Inside a camera's dry 119 mm bore, this plate closes the left end of the drive frame and holds an 8 x 22 x 7 mm bearing on the tilt axis, which may load it with 140 N. In mm back and up from that axis, three rails meet its inner face with M4 threads at (-30, 9), (25, 20) and (0, -50), the first two with 3 mm dowels 8 mm either side and the last with a 6.9 mm pilot; a motor's 23.4 mm end reaches 5 mm in at (-21.2, -21.2), and plugs behind (-17, 34) must be reached by finger. It also carries an M12 x 1 desiccator at (51.5, 0), a 3 mm sensor pin at (-20, 0), M3 screws at (15, -48), (19, 48) and on a 47 mm radius at 45, 165 and 255 degrees, and must let bilge water pass; the yearly need is 200.

The bearing must sit true to the housing, so rim and bearing seat are turned in one chucking from 6061. The openings are then milled from the outer face, and the plate is turned over for the recess that takes the third rail's pilot.

The plate is 8 mm thick: 7 mm for the bearing and a 1 mm lip, bored 19 mm, that stops the outer ring. The same thickness sinks the M4 heads 4.4 mm deep and leaves 3.6 mm under them, but only 2.1 mm at the third rail, whose pilot is let in from behind. The rim is 118.8 mm, 0.1 mm clear a side, so the plate slides in yet rests on the housing when the shaft is pushed.

A 48 x 24 mm slot gives fingers the way to the plugs, and a 28 mm hole clears the motor's end. The pillar's pilot drops into a 7 mm recess, 1.5 mm deep, and the dowels of the other two rails fix the plate's angle.

A notch at the foot opens 3.5 mm above the housing's floor and lets water through. The plate is anodised against damp.

The part in CadQuery (millimetres):

```python
"""Service plate. Its outer face is z = 0."""

import math
import cadquery as cq

CLEAR = {2: 2.4, 2.5: 2.9, 3: 3.4, 4: 4.5, 5: 5.5}  # ISO 273 medium
COUNTERBORE = {3: (6, 3.2), 4: (8, 4.4)}  # for ISO 4762: diameter, depth
LEAD_IN = 0.5
PIN_PRESS = 0.02  # reamed under a dowel's size, or over it for a slide fit
BEARING_FIT = 0.01  # under size in an M7 seat, over it in an H7 seat
HULL_BORE = 119  # the housing's bore
DRAIN_NOTCH_D = 10
DRAIN_NOTCH = 3.5
MODULE = 0.8
PINION_TEETH = 15
TILT_TEETH = 60
TILT_CENTRES = MODULE * (PINION_TEETH + TILT_TEETH) / 2
COVER_POST_R = 47
COVER_POST_ANGLES = (45, 165, 255)
SERVICE_D = HULL_BORE - 0.2
PLATE_T = 8
TILT_BEARING = (8, 22, 7, 12.5)  # 608: bore, outside, width, inner ring
BEARING_LIP_D = 19
RAIL_DOWEL_D = 3
RAIL_DOWELS = 16
TILT_MOTOR_ANGLE = 225
TILT_MOTOR_AT = (TILT_CENTRES * math.cos(math.radians(TILT_MOTOR_ANGLE)), TILT_CENTRES * math.sin(math.radians(TILT_MOTOR_ANGLE)))
MOTOR_WINDOW_D = 28
DECK_Y = -21
DECK_Z = 5
DECK_SCREW = (-9, 4)
BRIDGE_Y = 25
BRIDGE_Z = 16
BRIDGE_SCREW = (0, 4)
PILLAR_AT = (0, -50)
PILLAR_SEAT_D = 7
PILLAR_SEAT = 1.5
RAIL_SCREWS = [(DECK_Y + DECK_SCREW[0], DECK_Z + DECK_SCREW[1]), (BRIDGE_Y + BRIDGE_SCREW[0], BRIDGE_Z + BRIDGE_SCREW[1])]
RAIL_PINS = [(y + side * RAIL_DOWELS / 2, z) for y, z in RAIL_SCREWS for side in (-1, 1)]
FRAME_SCREWS = [*RAIL_SCREWS, PILLAR_AT]
SERVICE_WAY_AT, SERVICE_WAY = (-17, 34), (48, 24)
DRIER_AT = (51.5, 0)
DRIER_M = 12
PROBE_AT = (15, -48)
SENSOR_PIN_R = 20
SENSOR_PIN_D = 3
CLIP_REACH = 7
PLATE_CLIP_ALONG = 24.5
CASSETTE_BORE = 80  # the cassette is a ring on the outer face; a lead enters it by a gate and winds round a spool inside
GATE_ANGLE = 40
CHANNEL_W = 3  # between a cassette's back and its spool's cheek: the turns cannot cross


def polar(radius, angle):
    return radius * math.cos(math.radians(angle)), radius * math.sin(math.radians(angle))


TILT_SEAT_D = TILT_BEARING[1] - BEARING_FIT
COVER_POSTS = [polar(COVER_POST_R, angle) for angle in COVER_POST_ANGLES]
DRAIN_NOTCH_AT = (0, DRAIN_NOTCH - (HULL_BORE + DRAIN_NOTCH_D) / 2)
SENSOR_PIN_AT = (-SENSOR_PIN_R, 0)
GATE_R = (CASSETTE_BORE - CHANNEL_W) / 2  # of a lead's middle


def by_gate(out, along):
    """A place on the plates: out from the axis toward a cassette's gate, and from there along the tangent that its lead comes by."""
    return tuple(a + b for a, b in zip(polar(out, GATE_ANGLE), polar(along, GATE_ANGLE + 90)))


PLATE_CLIP_AT = by_gate(GATE_R + CLIP_REACH, PLATE_CLIP_ALONG)

plate = (
    cq.Workplane("XY")
    .circle(SERVICE_D / 2)
    .extrude(PLATE_T)
    .faces(">Z")
    .edges()
    .chamfer(LEAD_IN)
    .cut(cq.Workplane("XY").circle(TILT_SEAT_D / 2).extrude(TILT_BEARING[2]))
    .cut(cq.Workplane("XY").circle(BEARING_LIP_D / 2).extrude(PLATE_T))
    .faces("<Z")
    .edges(cq.selectors.RadiusNthSelector(0))
    .chamfer(LEAD_IN)
)

openings = (
    cq.Workplane("XY")
    .moveTo(*SERVICE_WAY_AT)  # fingers reach the sockets here
    .slot2D(*SERVICE_WAY)
    .moveTo(*TILT_MOTOR_AT)
    .circle(MOTOR_WINDOW_D / 2)
    .moveTo(*DRIER_AT)
    .circle(DRIER_M / 2)
    .pushPoints([PROBE_AT, PLATE_CLIP_AT, *COVER_POSTS])
    .circle(3 / 2)
    .moveTo(*SENSOR_PIN_AT)
    .circle((SENSOR_PIN_D - PIN_PRESS) / 2)
    .moveTo(*DRAIN_NOTCH_AT)
    .circle(DRAIN_NOTCH_D / 2)
    .extrude(PLATE_T)
)
plate = plate.cut(openings)

head_d, head_depth = COUNTERBORE[4]
plate = (
    plate.cut(cq.Workplane("XY").pushPoints(FRAME_SCREWS).circle(head_d / 2).extrude(head_depth))
    .cut(cq.Workplane("XY").pushPoints(FRAME_SCREWS).circle(CLEAR[4] / 2).extrude(PLATE_T))
    .cut(cq.Workplane("XY").pushPoints(RAIL_PINS).circle((RAIL_DOWEL_D + PIN_PRESS) / 2).extrude(PLATE_T))
    .cut(cq.Workplane("XY", origin=(*PILLAR_AT, PLATE_T)).circle(PILLAR_SEAT_D / 2).extrude(-PILLAR_SEAT))
)

result = plate
```
